This part closes the belly of a robot vacuum cleaner under the left drive motor and carries the pivot of the wheel's swinging arm. Measure x outward from the centreline, y rearward from the middle, z up from the floor, in mm. The chassis opening runs from x 73.9 to a rim of about 150 radius and from y -69.3 to -18.7; its front edge steps back to -66.3 beyond x 126, and its rear edge lies at -21.7 beyond x 141. Between x 102.5 and 141 it runs on rearward, past the cover, for the wheel and its arm. The belly round it lies at z 10, rises from radius 120 to z 16 at radius 143.6, and bulges down to z 7 round the side brush, in a mound of 29 radius about (95, -81). The tyre fills x 104 to 121 and reaches forward to y -28. The arm's sleeve spans x 103 to 127.4 on a 3 mm pin at y -50, z 23, and loads it with up to 18 N lengthwise and 7 N upward. Chassis bosses for 2.6 mm screws end at (79.5, -63.5, 12.2), (96, -23.3, 14.2) and (139, -44.5, 20). A microswitch with two holes 6.5 apart sits at (110, -60, 14), just ahead of the arm's sleeve. 50,000 a year.

The cover continues the belly's own 2.5 mm skin, slopes included, so no edge catches on a sill. Where the wheel and its arm come through, from x 102.5 to 141, it is cut back to y -30.3.

Two lugs, 3.2 thick and 9.2 long, stand on either side of the arm's sleeve with 0.1 mm of play at their feet. Their bores are 3.16 for the 3 mm pin. Even if one lug took all 18 N, 10.5 mm above the skin, the stress would be 18 × 10.5 / 45 = 4 MPa. ABS is ample.

A narrow shelf with two pegs locates the microswitch at z 14. Under the switch's outer half the rising skin is cut level at z 13.9, which thins it to 0.85 mm at worst, near (117, -61). The patch under 1.5 mm is only about 2 by 6 mm and carries no load. Three bosses of 8 mm hold the screws, whose heads sit in wells from below.

Skin, lugs, shelf and bosses come out of one injection mould. The lugs taper by 0.6° so that they release. Their bores lie across the pull, so a core pin must first slide out of them toward the rim.

The model, in build123d:

```python
"""Left wheel cover."""

import math
from functools import cache
from build123d import *

WALL = 2.5
SIDE = 2
DRAFT = 1
FINE_DRAFT = 0.6
RUNNING = 0.16
CLEAR = 3
SIDES = (1, -1)
RIM_R, BODY_R, NOSE_R = 165, 161, 153
FLOOR, LEDGE, SEAM = 10, 16, 46  # belly, its raised rim, the top of the chassis
RAMP_R, LEDGE_R = 120, 143.6
WAIST_Y, STEP_Y = 11, 72.7
SHOULDER_X, SHOULDER_Y = 156.3, 2.5  # it fills the gap behind the bumper's ends
BAY_X, BAY_Y = 82.4, 71  # room for the bin
BUMPER_END_Y = 3
PAD_X = 32.5
PAD_Y = -112.5
PIVOT = (-50, 23)
ARM_RIM = 127.4
SLEEVE_X = 103
WELL_X, WELL_Y = (102.5, 126, 141), (-30.3, 28, 44)
COVER_X, COVER_Y = 74.2, (-69, -19)
COVER_SCREWS = [(79.5, -63.5, 10.2), (96, -23.3, 12.2), (139, -44.5, 18)]
DECK = 26
DROP_SWITCH = (110, -60, 14)
MOUND, MOUND_R, MOUND_Z = (95, -81), 29, 7
CASTER_Y = -112.5
CASTER_WELL_D = 43
SKID_Z = 6.5
SKID_SLOPE = 30


def polar(r, angle, about=(0, 0)):
    return about[0] + r * math.cos(math.radians(angle)), about[1] + r * math.sin(math.radians(angle))


def both(points):
    return [(side * p[0], *p[1:]) for side in SIDES for p in points]


SWITCH_PITCH = 6.5


def outline(*corners):
    """A polygon; a third number rounds that corner."""
    with BuildSketch() as sketch:
        Polygon(*[c[:2] for c in corners], align=None)
        for x, y, radius in (c for c in corners if len(c) > 2):
            fillet(sketch.vertices().sort_by_distance((x, y, 0))[0], radius)
    return sketch.sketch


def rect(x0, x1, y0, y1, radius=0, grow=0):
    with BuildSketch() as sketch:
        with Locations(((x0 + x1) / 2, (y0 + y1) / 2)):
            size = abs(x1 - x0) + 2 * grow, abs(y1 - y0) + 2 * grow
            RectangleRounded(*size, radius + grow) if radius else Rectangle(*size)
    return sketch.sketch


def discs(d, *centres):
    with BuildSketch() as sketch:
        with Locations(*[c[:2] for c in centres or [(0, 0)]]):
            Circle(d / 2)
    return sketch.sketch


def wrap(*circles):
    """The taut outline round circles (x, y, radius), listed anticlockwise."""
    pairs = list(zip(circles, circles[1:] + circles[:1]))
    normals = [math.degrees(math.atan2(b[1] - a[1], b[0] - a[0]) - math.acos((a[2] - b[2]) / math.dist(a[:2], b[:2]))) for a, b in pairs]
    with BuildSketch() as sketch:
        with BuildLine():
            for (a, b), before, after in zip(pairs, normals[-1:] + normals, normals):
                ThreePointArc(*[polar(a[2], before + f * ((after - before) % 360), a) for f in (0, 0.5, 1)])
                Line(polar(a[2], after, a), polar(b[2], after, b))
        make_face()
    return sketch.sketch


def rounded(shape, radius, *near):
    with BuildSketch() as sketch:
        add(shape)
        fillet([sketch.vertices().sort_by_distance((*p, 0))[0] for p in near], radius)
    return sketch.sketch


def prism(shapes, z0, z1, slope=DRAFT):
    """Sketches that lie at z0 and narrow by their draft on the way to z1."""
    solids = []
    for face in (f for shape in (shapes if isinstance(shapes, list) else [shapes]) for f in shape.faces()):
        solid = Solid.extrude(Pos(0, 0, z0) * face, (0, 0, z1 - z0))
        walls = [f for f in solid.faces() if abs(f.normal_at().Z) < 0.5]
        solids.append(solid.draft(walls, Plane((0, 0, z0), z_dir=(0, 0, z1 - z0)), slope) if slope else solid)
    return solids


def spun(profile, centres=((0, 0),), arc=360):
    """A profile of (r, z) turned about upright axes; an arc is centred on the nose."""
    solid = Solid.revolve((Plane.XZ * outline(*profile)).face(), arc, Axis.Z).rotate(Axis.Z, -90 - arc / 2)
    return [Pos(*c[:2]) * solid for c in centres]


def lying(plane, solids):
    return [plane * solid for solid in solids]


def pad(shapes, z0, z1, slope=DRAFT):
    add(prism(shapes, z0, z1, slope))


def pocket(shapes, z0, z1, slope=DRAFT):
    add(prism(shapes, z0, z1, slope), mode=Mode.SUBTRACT)


def remove(solids):
    add(solids, mode=Mode.SUBTRACT)


def pegs(place):
    """Two pegs that locate a microswitch."""
    return lying(place, spun([(0, -0.5), (0.94, -0.5), (0.94, 4.2), (0.6, 4.6), (0, 4.6)], both([(SWITCH_PITCH / 2, 0)])))


def other_hand(part, plane):
    with BuildPart() as mirrored:
        add(part.mirror(plane))
    return mirrored.part


def body_plan(inset=0):
    half = [(SHOULDER_X - 1.5 * inset, SHOULDER_Y + inset), (SHOULDER_X - 1.5 * inset, WAIST_Y - 2 + inset), (200, WAIST_Y + 20 + inset), (200, 200)]
    plan = discs(2 * (NOSE_R - inset)) + (discs(2 * (BODY_R - inset)) & outline(*half, *[(-x, y) for x, y in half[::-1]]))
    return rounded(plan, 2.8 - inset, *both([(BODY_R, WAIST_Y)]))


def ramp(lift):
    """What the belly loses toward the nose."""
    rise = (LEDGE - FLOOR) / (LEDGE_R - RAMP_R)
    with BuildPart() as lost:
        add(spun([(RAMP_R - 8, FLOOR - 8 * rise), (LEDGE_R, LEDGE), (RIM_R + 5, LEDGE), (RIM_R + 5, FLOOR - 8 * rise)], arc=220))
        remove(lying(Plane.YZ, prism(outline((BUMPER_END_Y - 4, LEDGE + 3), (WAIST_Y + 3, FLOOR - 3), (99, FLOOR - 3), (99, LEDGE + 3)), -200, 200, 0)))
    return Pos(0, 0, lift) * lost.part


@cache
def belly(inside):
    """The chassis as one solid body, or the room inside its skin."""
    wall, side = WALL * inside, SIDE * inside
    plan = rounded(body_plan(side) - rect(-BAY_X, BAY_X, BAY_Y, 200, grow=side), 3.2 - 0.7 * side, *both([(BAY_X, 138)]))
    with BuildPart() as mounds:
        add(spun([(0, MOUND_Z + wall), (MOUND_R - 8, MOUND_Z + wall, 12), (MOUND_R - side / 2, FLOOR + 0.1 + wall), (MOUND_R + 1.5 - side, LEDGE + 1 + wall), (0, LEDGE + 1 + wall)], both([MOUND])))
        add(prism(discs(2 * (LEDGE_R - 0.6 - side)), LEDGE + 2 + wall, 0, 5), mode=Mode.INTERSECT)
    with BuildPart() as skids:  # the ramp before the caster runs on round its well; a lower one lies before each pad
        for shape, low in ((wrap((0, CASTER_Y, CASTER_WELL_D / 2 + SIDE - side), (-10.3, -142, 4 - side), (10.3, -142, 4 - side)), SKID_Z), ([rect(s * 16, s * (45 - side), -150, PAD_Y - 8) for s in SIDES], FLOOR + 0.6)):
            foot = LEDGE_R - 0.3 - (LEDGE - low) / math.tan(math.radians(SKID_SLOPE))
            cone = spun([(0, low + wall), (foot, low + wall, 6), (LEDGE_R - 0.3, LEDGE + wall), (LEDGE_R - 0.3, LEDGE + 1 + wall), (0, LEDGE + 1 + wall)])[0]
            add([solid & cone for solid in prism(shape, low + wall - 0.5, LEDGE + 2 + wall, -10)])
    with BuildPart() as body:
        pad(plan, SEAM, FLOOR + wall)
        remove(ramp(wall))
        pocket(rect(-200, 200, STEP_Y - side, 200), FLOOR - 1, LEDGE + wall)
        add([mounds.part, skids.part])
        pad([rect(s * (PAD_X - 12.5), s * (PAD_X + 11.5), PAD_Y - 13, PAD_Y + 12, 4, -0.8 * side) for s in SIDES], FLOOR + wall, LEDGE + wall, -10)  # plinths of the pads
    return body.part


@cache
def skin():
    with BuildPart() as shell:
        add(belly(False))
        remove(belly(True))
    return shell.part


def cover_plan():
    plan = outline((COVER_X, COVER_Y[0], 2), (122, COVER_Y[0]), (126, -66), (160, -66), (160, -22), (WELL_X[2], -22), (WELL_X[2], WELL_Y[0], 5), (WELL_X[0], WELL_Y[0], 2.5), (WELL_X[0], COVER_Y[1]), (COVER_X, COVER_Y[1], 5))
    return plan & discs(2 * (NOSE_R - 3.1))


def drop_switch_place(side):
    x, y, z = DROP_SWITCH
    return Pos(side * x, y, z)


side = 1

with BuildPart() as inserts:
    pad([rect(x, x + 3.2, PIVOT[0] - 4.6, PIVOT[0] + 4.6, 1) for x in (SLEEVE_X - 3.3, ARM_RIM + 0.1)], FLOOR, PIVOT[1] + 4.3, FINE_DRAFT)
    pad(rect(DROP_SWITCH[0] - 5.5, DROP_SWITCH[0] + 5.5, DROP_SWITCH[1] - 1.6, DROP_SWITCH[1] + 1.6), DROP_SWITCH[2], MOUND_Z, -DRAFT)
    add(pegs(drop_switch_place(1)))
    add([boss for x, y, z in COVER_SCREWS for boss in prism(discs(8, (x, y)), z + SIDE, MOUND_Z, -FINE_DRAFT)])
    add(belly(True), mode=Mode.INTERSECT)
with BuildPart() as cover:
    add(skin())
    add(prism(cover_plan(), 0, DECK, 0), mode=Mode.INTERSECT)
    pocket(rect(DROP_SWITCH[0], DROP_SWITCH[0] + 7, DROP_SWITCH[1] - 5.5, DROP_SWITCH[1] + 8), DROP_SWITCH[2] - 0.1, DECK, 0)  # level under the switch
    add(inserts.part)
    remove([hole for x, y, z in COVER_SCREWS for hole in spun([(0, 5), (2.9, 5), (2.7, z), (CLEAR / 2, z), (CLEAR / 2, z + SIDE), (0, z + SIDE)], [(x, y)])])
    remove(lying(Plane.YZ, prism(discs(3 + RUNNING, PIVOT), 90, 133, 0)))

result = cover.part if side > 0 else other_hand(cover.part, Plane.YZ)
```
